A concrete spray nozzle is swung in small circles about a universal joint, and this part hangs the nozzle's pipe from that joint. The joint's end is a 50 mm round face, 48 mm from the joint's own centre, with an M16 thread in its middle and two 8 mm spring pins, 18.5 mm to each side. The pipe, 89 mm outside, runs square to the part with its axis 170 mm below the joint's. The filled hose and the jet's reaction pull with up to 785 N along the pipe and, through the nozzle's leverage, 1.4 kN across it, while the head circles about once a second. Wet concrete spatters everything. Sixty a year.

The pull bends the leg across its thickness, whether it comes along the pipe or across it. The joint's centre takes no bending, so under the pull along the pipe the moment grows to its largest at the pipe's edge: 785 N × 125 mm = 98 N m. The leg is about 111 mm wide there, and in 12.7 mm plate that makes 33 MPa. The load across the pipe is the harder case. It acts at the joint's centre, 54 mm from the middle of the plate, and bends the leg by 1.4 kN × 54 mm = 76 N m all the way down. At the lower edge of the joint's face the leg is only 77 mm wide, and that makes 37 MPa, about a tenth of S355's yield. For a load that turns round with every circle, such a margin is wanted.

So the outline widens downward, from a 34 mm radius at the joint to 62 mm round the pipe. The lower eye leaves 17 mm of steel round an 89.4 mm hole, and the pipe is welded in on both faces.

At the top, a 17.5 mm hole passes the M16 screw, and two plain 8 mm H12 holes take the spring pins, which carry the twist that a single screw would let slip. An 8 mm spring pin is made for such a hole, of 8.00 to 8.15 mm, and one of 7.9 mm would be at least 0.1 mm too tight. The two are drawn 8.05 mm, for a hole drawn at 8 mm would be tapped M8. The pins run on into the joint's end, and its designer is asked for 8 mm H12 holes there too. It is plasma cut from S355 and drilled, with smooth edges on which little concrete can lodge.

The model, in build123d:

```python
"""Rear leg."""

from functools import cache
from math import acos, atan2, cos, degrees, dist, radians, sin
from build123d import *

T13 = 12.7
CLEAR = {4: 4.5, 5: 5.5, 6: 6.6, 8: 9, 10: 11, 12: 13.5, 16: 17.5, 20: 22}  # clearance holes; a hole of the thread's own size is tapped
WELD_GAP = 0.4  # on the diameter, where a round piece is welded into a plate
CUT = Mode.SUBTRACT
PIPE_D = 89
BRUSH_Z = -175
NOZZLE_Z = -365


def grid(us, vs):
    return [(u, v) for u in us for v in vs]


def turn(p, angle, about=(0, 0)):
    c, s = cos(radians(angle)), sin(radians(angle))
    return (about[0] + c * p[0] - s * p[1], about[1] + s * p[0] + c * p[1])


def bearing(p, q):
    return degrees(atan2(q[1] - p[1], q[0] - p[0]))


def face_of(stops):
    """A face through stops, each a point or the three points of an arc."""
    edges = []
    for stop, following in zip(stops, stops[1:] + stops[:1]):
        if len(stop) == 3:
            edges.append(Edge.make_three_point_arc(*stop))
        if dist(stop[-1], following[0]) > 1e-4:
            edges.append(Edge.make_line(stop[-1], following[0]))
    face = Face(Wire(edges))
    return face if face.normal_at().Z > 0 else -face


def contour(*circles, mode=Mode.ADD):
    """Sketches a line drawn anticlockwise round circles (u, v, r) and plain corners (u, v)."""
    circles = [(*c, 0)[:3] for c in circles]
    normals = [bearing(a, b) - degrees(acos((a[2] - b[2]) / dist(a[:2], b[:2]))) for a, b in zip(circles, circles[1:] + circles[:1])]
    stops = []
    for c, arrive, leave in zip(circles, normals[-1:] + normals[:-1], normals):
        stops.append([turn((c[2], 0), arrive + (leave - arrive) % 360 * k / 2, c) for k in range(3)] if c[2] else [c[:2]])
    add(face_of(stops), mode=mode)


def holes(d, points, mode=CUT):
    with Locations(*points):
        Circle(d / 2, mode=mode)


NOZZLE_DROP = NOZZLE_Z - BRUSH_Z + 20
YOKE_PINS = grid((0,), (-18.5, 18.5))


@cache
def make_rear_leg():
    with BuildPart() as part:
        with BuildSketch():
            contour((0, 0, 34), (0, NOZZLE_DROP, 62))
            holes(PIPE_D + WELD_GAP, [(0, NOZZLE_DROP)])
            holes(CLEAR[16], [(0, 0)])
            holes(8.05, [(v, u) for u, v in YOKE_PINS])  # 8 H12 for spring pins, not tapped
        extrude(amount=T13)
    return part.part


result = make_rear_leg()
```
